Inside a robot's forearm a steel drive tube, 15 mm outside and 12 mm inside at its front end, powers the wrist's bend axis. Please design the pinion for that end.

Zero is the tube's front end, counting backward. The pinion drives a wheel of 60 teeth, module 1, whose teeth lie from 0.5 to 10.5 mm, on a centre distance of 42.5 mm. At 27.5 mm begins the inner ring of the tube's front bearing, 15 mm bore and about 19 mm across its face. The pinion must also locate the tube endwise against that ring without touching the bearing's shield.

Peak torque is 12.5 N m, reversing. The tube turns inside a greased gear space. Another shaft, running through the tube, leaves no room for a cross pin. The flanks stay unground after hardening. Build rate is 2,000 a year.

Gear and hub are one piece, because the same part must drive the wheel and reach back to the bearing. The centre distance gives 25 teeth of module 1. The teeth are 11 mm wide and overhang the wheel's by 0.5 mm at each end.

The hub brings the length to 27.5 mm. It narrows from 22 to 19 mm at the rear, so it presses only on the inner ring. At 22 mm it is also smaller than the 22.5 mm tooth root, and the hob runs out over it freely.

A keyway would cut right through the 1.5 mm tube wall. Instead the bore is ground 0.02 mm under the tube's size and pressed on. At about 39 MPa and friction of 0.12 it holds roughly 45 N m, against 12.5. An M4 set screw in the hub, on a shallow flat of the tube, backs it up.

The steel is 16MnCr5, hobbed and case-hardened.

The part in FreeCAD (millimetres):

```python
"""Tube pinion. z runs forward from the rear end of the teeth; the tube's front end lies at z = 11."""

import math
import FreeCAD as App
import Part
from FreeCAD import Vector

TIGHT = 0.02  # a pressed shaft is so much over its bore; both are ground to IT5
BACKLASH = 0.05
SIDES = (1, -1)

module, teeth, z0, z1 = 1, 25, 0, 11
TUBE_D = 15
TUBE_PINION_HUB, TUBE_PINION_SCREW_Z = 22, -5
SCREW_D, SCREW_DEPTH = 4, 5
REAR = -16.5
CHAMFER = 0.3


def tooth_angle(module, teeth, play, radius):
    """Half a 20 degree involute tooth's width at that radius, in radians."""
    pressure = math.radians(20)
    there = math.acos(min(module * teeth / 2 * math.cos(pressure) / radius, 1))
    return (math.pi / 2 - play / module) / teeth + math.tan(pressure) - pressure - math.tan(there) + there


def spline(points):
    curve = Part.BSplineCurve()
    curve.interpolate(points)
    return curve.toShape()


def tooth_gap(flank):
    """The outline of one gap, from its flank (radius, half width as an angle)."""
    left, right = ([Vector(r * math.cos(side * a), r * math.sin(side * a), z0) for r, a in flank] for side in SIDES)
    return Part.Wire([
        spline(left),
        Part.LineSegment(left[-1], right[-1]).toShape(),
        spline(right[::-1]),
        Part.LineSegment(right[0], left[0]).toShape(),
    ])


def spur_gaps():
    """A tooth stands on +x."""
    root = module * (teeth / 2 - 1.25)
    radii = [root + 0.35 * module * k for k in range(8)]
    flank = [(r, math.pi / teeth - tooth_angle(module, teeth, BACKLASH * module, r)) for r in radii]
    gap = Part.Face(tooth_gap(flank)).extrude(Vector(0, 0, z1 - z0))
    return [gap.rotated(Vector(0, 0, 0), Vector(0, 0, 1), 360 * (k + 0.5) / teeth) for k in range(teeth)]


# The blank, drawn on the -x side so that its seam falls in a tooth gap
bore = (TUBE_D - TIGHT) / 2
hub = TUBE_PINION_HUB / 2
tip = module * (teeth + 2) / 2
profile = [
    (bore, REAR + CHAMFER),
    (bore + CHAMFER, REAR),
    (19 / 2, REAR),
    (hub, -14),
    (hub, z0),
    (tip, z0),
    (tip, z1),
    (bore + CHAMFER, z1),
    (bore, z1 - CHAMFER),
]
points = [Vector(-r, 0, z) for r, z in profile]
half_section = Part.Face(Part.makePolygon(points + points[:1]))
piece = half_section.revolve(Vector(0, 0, 0), Vector(0, 0, 1), 360)

# Tapped hole for the screw, through the +x wall into the bore
screw = Part.makeCylinder(SCREW_D / 2, SCREW_DEPTH + 1, Vector(hub - SCREW_DEPTH, 0, TUBE_PINION_SCREW_Z), Vector(1, 0, 0))
piece = piece.cut(screw)

# Teeth
piece = piece.cut(spur_gaps())

result = piece
Part.show(result)
```
